The rod of a 6 mm air cylinder carries the piston's force to a tool outside. We need 5,000 a year.

Positions are from the outer tip.
- Tool: tapped No. 4-40 UNC, needs 8 mm of thread.
- Guide: 3.00 mm bore. The rod is fitted from the rear, so its whole front end passes through the guide.
- Lip seal: 2.8 mm free bore, sweeping the rod from 13.9 to 29.1.
- Piston: front face at 36.7. Its socket is 2.98 diameter and 3.2 deep, then tapped M2.5 × 0.35 to 7.1 deep, then 2.15 diameter to a flat floor at 7.7.
- Elastic stop ring: 2.4 bore, 1.5 thick, to be held directly in front of the piston.
- Loads: 19.8 N thrust, end blows of up to 85 N pulling the rod out of the piston, no side load.
- Greased, in dry air, partly exposed to the room.

A seal runs on this shank and part of it lies in the open, so it is stainless steel 303, turned at both ends and then centreless ground and polished to 2.96 mm. That leaves 0.04 mm of play in the guide.

The tool thread is 10 mm long. Its crests are turned to 2.75 mm, within class 2A, so that it passes the guide and stays below the seal's 2.8 mm bore.

At the rear, 1.8 mm of ground shank enters the socket and centres the rod. The M2.5 thread then pulls a 2.0 mm dog point onto the flat floor, so the joint is preloaded. So short a joint gives only a few thousandths of a millimetre and can lose its preload as the faces bed in, so adhesive in the thread and socket locks it against working loose under the blows. The 85 N puts 85 / 3.37 = 25 MPa on the thread root.

A groove 2.6 mm in diameter and 1.6 mm wide ends at the piston's face and holds the stretched stop ring.

The model, in CadQuery:

```python
"""Piston rod."""

import cadquery as cq

INCH = 25.4
STROKE = INCH / 2
JOINT_D = 2.5
BODY_L = 25.5 + STROKE
GUIDE_D = 3.0  # bore of the guide that the rod slides in
LEAD_IN = 0.3
RECESS_L = 5.2
ROD_D = GUIDE_D - 0.04  # ground and polished
ROD_OUT, TIP_L, TIP_CHAMFER = 20.5, 10.0, 0.4
TIP_CREST_D = 2.75  # within class 2A, and under the bore of the rod seal's lip
BUMPER_GROOVE_D, BUMPER_GROOVE_W = 2.6, 1.6
SHANK_IN_L = 1.8
JOINT_L = 6.5
JOINT_DRILL_L = 7.7
DOG_D, DOG_BREAK = 2.0, 0.05
JOINT_CHAMFER = (JOINT_D - DOG_D) / 2
PISTON_L = 8.5
MAGNET_L = 3.0
SUPPORT_L = 3.5
PAD_T = 1.8
SHOULDER_X = BODY_L - RECESS_L
PAD_X = SHOULDER_X - PAD_T
SUPPORT_X = PAD_X - SUPPORT_L
MAGNET_X = SUPPORT_X - MAGNET_L
PISTON_X = MAGNET_X - PISTON_L
ROD_L = ROD_OUT + PISTON_X  # from the tip to the piston's face


def half_section(*corners):
    """Half the section of a round piece, from its corners as (x, diameter)."""
    return cq.Workplane("XY").polyline([(x, d / 2) for x, d in corners]).close()


shank_end, thread_end, end = ROD_L + SHANK_IN_L, ROD_L + JOINT_L, ROD_L + JOINT_DRILL_L
rod = half_section(
    (0, 0), (0, TIP_CREST_D - 2 * TIP_CHAMFER), (TIP_CHAMFER, TIP_CREST_D), (TIP_L, TIP_CREST_D), (TIP_L + LEAD_IN, ROD_D),
    (shank_end, ROD_D), (shank_end + LEAD_IN, JOINT_D), (thread_end - JOINT_CHAMFER, JOINT_D), (thread_end, DOG_D),
    (end - DOG_BREAK, DOG_D), (end, DOG_D - 2 * DOG_BREAK), (end, 0),
).revolve(360, (0, 0, 0), (1, 0, 0))

# Groove of the elastic stop ring
groove = (
    cq.Workplane("XY")
    .moveTo(ROD_L - BUMPER_GROOVE_W, BUMPER_GROOVE_D / 2)
    .rect(BUMPER_GROOVE_W, ROD_D, centered=False)
    .revolve(360, (0, 0, 0), (1, 0, 0))
)

result = rod.cut(groove)
```
